At each corner of a multirotor two tubes meet at right angles between a pair of these plates, and each plate also carries a motor. Datum: the motor's axis, x outward, y along the second tube.

- Tube clamps: M3 bolts at (-27, ±15.5) and (±15.5, 32).
- Tapped corner post, M3, at (15.5, -15.5).
- Motor: four M3 screws on a 19 mm circle at 45° to the axes. Its three leads pass through at (11.5, 0) in a grommet for an 8 mm hole in 2 mm sheet.
- Thrust 22 N and torque 0.45 N m at up to 17,800 rpm.
- A hard landing puts 300 N along x at the (±15.5, 32) bolts.
- Left, right, upper and lower corners should share one part.
- Damp, dusty air. 240 a year.

All the interfaces lie in one plane, so a flat laser-cut plate does the whole job. It has no bends or countersinks, so turning it over gives the other hand, and one part serves every corner.

The grommet sets the thickness at 2 mm. The landing load bends the plate in its own plane: 300 N x 32 mm is 9.6 N m at the section through the motor's axis, where the 8 mm centre hole and the 8 mm lead hole both cut it. That gives about 23 MPa, very little for 7075-T6, which also holds up well under screw heads in vibration.

The outline is a stepped rectangle that follows the bolts, 49.5 mm across and 54.5 mm long, with 3 mm corners. The edge runs 3.5 mm from the outer bolt centres, leaving 1.9 mm of metal beside each 3.2 mm hole. Anodising protects it from damp.

The model, in build123d:

```python
"""Motor plate."""

import math
from build123d import *

SIDES = (1, -1)
M3_FREE = 3.2
SHEET = 2
CLAMP_PITCH = 31
CLAMP_EAR = 3
BLOCK_CLAMP_X, BLOCK_CLAMP_Y = -27, 32
CORNER_POST = (CLAMP_PITCH / 2, -CLAMP_PITCH / 2)
MOTOR_HOLES, MOTOR_OPEN = 19, 8  # motor base: 4 x M3 on a 19 mm circle
MOTOR_LEAD, MOTOR_GROMMET = 11.5, 8


def polar(r, degrees):
    return (r * math.cos(math.radians(degrees)), r * math.sin(math.radians(degrees)))


def holes(points, d):
    with Locations(*points):
        Circle(d / 2, mode=Mode.SUBTRACT)


def outline(points, radius=0, mode=Mode.ADD):
    """A polygon with rounded corners, in the open sketch."""
    with BuildSketch(mode=Mode.PRIVATE) as shape:
        Polygon(*points, align=None)
        if radius:
            fillet(shape.vertices(), radius)
    face = shape.sketch.face()
    add(face if face.normal_at().Z > 0 else -face, mode=mode)


BLOCK_BOLTS = [(BLOCK_CLAMP_X, k * CLAMP_PITCH / 2) for k in SIDES] + [(k * CLAMP_PITCH / 2, BLOCK_CLAMP_Y) for k in SIDES]
MOTOR_SCREWS = [polar(MOTOR_HOLES / 2, 45 + 90 * k) for k in range(4)]
PLATE_EDGE = CLAMP_PITCH / 2 + CLAMP_EAR + 0.5

inner, end = BLOCK_CLAMP_X - CLAMP_EAR - 0.5, BLOCK_CLAMP_Y + CLAMP_EAR + 0.5
with BuildPart() as plate:
    with BuildSketch():
        outline([(inner, -PLATE_EDGE), (PLATE_EDGE, -PLATE_EDGE), (PLATE_EDGE, end), (-PLATE_EDGE, end), (-PLATE_EDGE, PLATE_EDGE), (inner, PLATE_EDGE)], CLAMP_EAR)
        holes(BLOCK_BOLTS + [CORNER_POST] + MOTOR_SCREWS, M3_FREE)
        holes([(0, 0)], MOTOR_OPEN)
        holes([(MOTOR_LEAD, 0)], MOTOR_GROMMET)
    extrude(amount=SHEET / 2, both=True)

result = plate.part
```
